Two screwed fittings, a suction filter and a level sensor, go into the wall of a polyethylene chemical tank that is too thin to thread. Each needs a threaded port that becomes part of the tank.

Datum: the tank's outer skin, z into the tank; mm.

- Tank: HDPE, wall 3 thick, round hole of 36, flat around it.
- Fittings: M27 × 1.5 male thread, 9.5 long, sealing on a shoulder up to 46 across.
- The shoulder sits at z −6.
- One port is at the tank's lowest point and must not trap much liquid.
- Load: a fitting of up to 45 g, hand-tight, with vibration.
- Permanently tight against crop chemicals, without a separate seal at the tank wall.
- 8,000 a year.

HDPE is the obvious material, because it welds to the tank and leaves no joint to seal. A round part can be spun against the wall until both melt, so I keep it fully round and turn it from bar.

A 35.6 mm spigot centres it in the hole, which it clears by 0.2 mm all round. At the hole's own 36 mm it would have no play: it would rub and could bind before the flange melts. The 50 mm flange, 6 mm thick, lies on the outer skin and gives a weld ring 7 mm wide. Its outer face carries the fitting's shoulder and seal, with 2 mm to spare around the 46 mm body.

The M27 thread runs through the full 9.5 mm, matching the fitting's thread, and leaves 4.3 mm of wall in the spigot. The inner end stands only 0.5 mm above the tank's inside wall, so little liquid stays behind at the low port.

CAD program (build123d, mm):

```python
"""Outlet boss."""

from build123d import *

Y = Vector(0, 1, 0)
Z = Vector(0, 0, 1)
TANK_WALL = 3
OUTLET_HOLE = 36
OUTLET_SPIGOT = OUTLET_HOLE - 0.4  # free to spin in the hole while it is welded
OUTLET_THREAD = 27
OUTLET_FLANGE = 50


def outline(points, r=0):
    """A polygon; a third number rounds that corner, r all the others."""
    if sum(a[0] * b[1] - a[1] * b[0] for a, b in zip(points, points[1:] + points[:1])) < 0:
        points = points[::-1]
    with BuildSketch() as sketch:
        Polygon(*[p[:2] for p in points], align=None)
        for p in points:
            if radius := p[2] if len(p) > 2 else r:
                fillet(sketch.vertices().sort_by_distance((*p[:2], 0))[0], radius)
    return sketch.sketch


def turned(profile, axis="z", mode=Mode.ADD, arc=360):
    """Revolves points (radius, place along the axis)."""
    plane = Plane.XZ if axis == "z" else Plane((0, 0, 0), x_dir=Y, z_dir=-Z)
    return revolve(plane * outline(profile).face(), Axis.Z if axis == "z" else Axis.X, arc, mode=mode)


OUTLET_PROFILE = [(OUTLET_SPIGOT / 2 - 0.5, TANK_WALL + 0.5), (OUTLET_SPIGOT / 2, TANK_WALL), (OUTLET_SPIGOT / 2, 0), (OUTLET_FLANGE / 2, 0), (OUTLET_FLANGE / 2, -6)]

with BuildPart() as boss:
    turned([(OUTLET_THREAD / 2, TANK_WALL + 0.5), *OUTLET_PROFILE, (OUTLET_THREAD / 2, -6)])

result = boss.part
```
